Two small air valves stand side by side on a flat manifold, 24 × 40 mm, and the joint must hold air at up to 9 bar. From the middle of the manifold's top, the valves' centre lines lie 5.5 mm to each side. On each line are two 3 mm ports, 3.5 mm ahead and behind, one for supply and one for exhaust, and two M3 screws, 9 mm ahead and behind. Each valve is 10 mm wide. The air carries traces of compressor oil. One joint per robot makes 40 a year.

Supply and exhaust lie only 7 mm apart, so the seal has to keep them separate as well as close the outside. One flat gasket under both valves does this with a single piece that can't be swapped or left out on one side.

It is cut from 1 mm NBR sheet, which stands oil, and the screws squeeze it to about 0.8 mm. At 21 × 26 mm it ends level with the valves' outer sides. The port holes are 3 mm, which leaves 4 mm of rubber between supply and exhaust and 2.3 mm between a port and its screw hole.

CAD program (build123d, mm):

```python
"""Valve gasket.

The middle of the manifold's top lies at (-96, 60, 156); y points back along the valves, z up.
"""

from build123d import *

RIGHT, LEFT = SIDES = (-1, 1)
CLEAR = {3: 3.4, 4: 4.5, 5: 5.5}
BAY_X = 80
POD_WALL = 4
AIR_BLOCK_Y = (40, 80)
AIR_BLOCK_Z = (142, 156)
AIR_BLOCK_W = 24
VALVE_W = 10
VALVE_SCREW_Y = 9
VALVE_PORT_Y = 3.5
VALVE_PORT_D = 3
VALVE_GASKET_T = 1


def lifted(places, height):
    return [place * Pos(0, 0, height) for place in places]


AIR_BLOCK_X, AIR_BLOCK_MID = -(BAY_X + POD_WALL + AIR_BLOCK_W / 2), (sum(AIR_BLOCK_Y) / 2, sum(AIR_BLOCK_Z) / 2)
VALVES = [Pos(AIR_BLOCK_X + s * (VALVE_W + 1) / 2, AIR_BLOCK_MID[0], AIR_BLOCK_Z[1]) for s in SIDES]
VALVE_HOLES = [place * Pos(0, s * VALVE_SCREW_Y, 0) for place in VALVES for s in SIDES]
VALVE_FEEDS, VALVE_EXHAUSTS = ([place * Pos(0, s * VALVE_PORT_Y, 0) for place in VALVES] for s in SIDES)
HIGH = (Align.CENTER, Align.CENTER, Align.MAX)


def drill(places, d, depth):
    with Locations(*places):
        Cylinder(d / 2, depth, align=HIGH, mode=Mode.SUBTRACT)


def pad(xs, ys, z=0, radius=0):
    """A rectangle between these x and y, at height z."""
    with BuildSketch(Plane.XY.offset(z)) as sketch:
        with Locations((sum(xs) / 2, sum(ys) / 2)):
            Rectangle(abs(xs[1] - xs[0]), abs(ys[1] - ys[0]))
        if radius:
            fillet(sketch.vertices(), radius)
    return sketch.sketch


with BuildPart() as gasket:
    extrude(pad((AIR_BLOCK_X - VALVE_W - 0.5, AIR_BLOCK_X + VALVE_W + 0.5), [AIR_BLOCK_MID[0] + s * (VALVE_SCREW_Y + 4) for s in SIDES], AIR_BLOCK_Z[1], 1), amount=VALVE_GASKET_T)
    drill(lifted(VALVE_FEEDS + VALVE_EXHAUSTS, VALVE_GASKET_T), VALVE_PORT_D, VALVE_GASKET_T)
    drill(lifted(VALVE_HOLES, VALVE_GASKET_T), CLEAR[3], VALVE_GASKET_T)

result = gasket.part
```
